A satellite receiver stands on a thin mast above a small aircraft, clear of the wiring. This part holds the mast's lower end to the top plate.

1. The mast is a 4 mm carbon rod, upright, and can be cut to any length.
2. The plate is 2 mm thick, with one 3.2 mm hole for an M3 screw from below. The plate's edge is 9.6 mm from the hole's centre.
3. Mast, receiver and its holder weigh 30 g together, taken as acting 155 mm above the plate. The aircraft may be carried in any attitude.
4. The mast stays in for good; the foot must come off the plate.
5. Quantity: one a year. Use is indoors and dry.

With the aircraft on its side, 0.3 N at 155 mm tips the foot with 46 N mm. A base 12 mm across turns that into about 8 N at its rim, which one tightened M3 screw holds easily. The base also stays inside the plate's edge.

Everything is round about one axis, so the foot is turned from 6061 bar and then anodised. The M3 thread is 6 mm deep, with the core hole drilled 1 mm deeper for the tap.

The mast is bonded into a 4.1 mm bore, 8 mm deep, or twice the rod's diameter. Above the base the foot narrows through a cone to 8 mm, which still leaves a wall of almost 2 mm round the rod. The whole foot is 22 mm tall, with 7 mm of solid metal between the two holes.

The model, in build123d:

```python
"""Mast foot."""

from functools import cache
from build123d import *

M3_CORE = 2.5
TAP_RUN_OUT = 1
MAST_D = 4
MAST_GRIP = 8
FOOT_D, FOOT_H, FOOT_TAP = 12, 22, 6  # mast foot


def outline(points, radius=0):
    """A polygon with rounded corners; a third number in a point is that corner's own radius."""
    with BuildSketch(mode=Mode.PRIVATE) as shape:
        with BuildLine():
            Polyline([p[:2] for p in points], close=True)
        make_face()
        for p in points:
            if r := (p[2] if len(p) > 2 else radius):
                fillet(shape.vertices().sort_by_distance((*p[:2], 0))[0], r)
    face = shape.sketch.face()
    return face if face.normal_at().Z > 0 else -face


def turned(profile):
    """A round piece from its half section (radius, height)."""
    with BuildPart() as piece:
        with BuildSketch(Plane.XZ):
            add(outline(profile))
        revolve(axis=Axis.Z)
    return piece.part


MAST_BORE = MAST_D + 0.1
MAST_FOOT_PROFILE = [(FOOT_D / 2, 0), (FOOT_D / 2, 8), (4, 12), (4, FOOT_H - 0.5), (3.5, FOOT_H)]


@cache
def make_mast_foot():
    floor = FOOT_H - MAST_GRIP
    return turned([(0, FOOT_TAP + TAP_RUN_OUT), (M3_CORE / 2, FOOT_TAP + TAP_RUN_OUT), (M3_CORE / 2, FOOT_TAP), (1.5, FOOT_TAP), (1.5, 0), *MAST_FOOT_PROFILE, (MAST_BORE / 2, FOOT_H), (MAST_BORE / 2, floor), (0, floor)])


result = make_mast_foot()
```
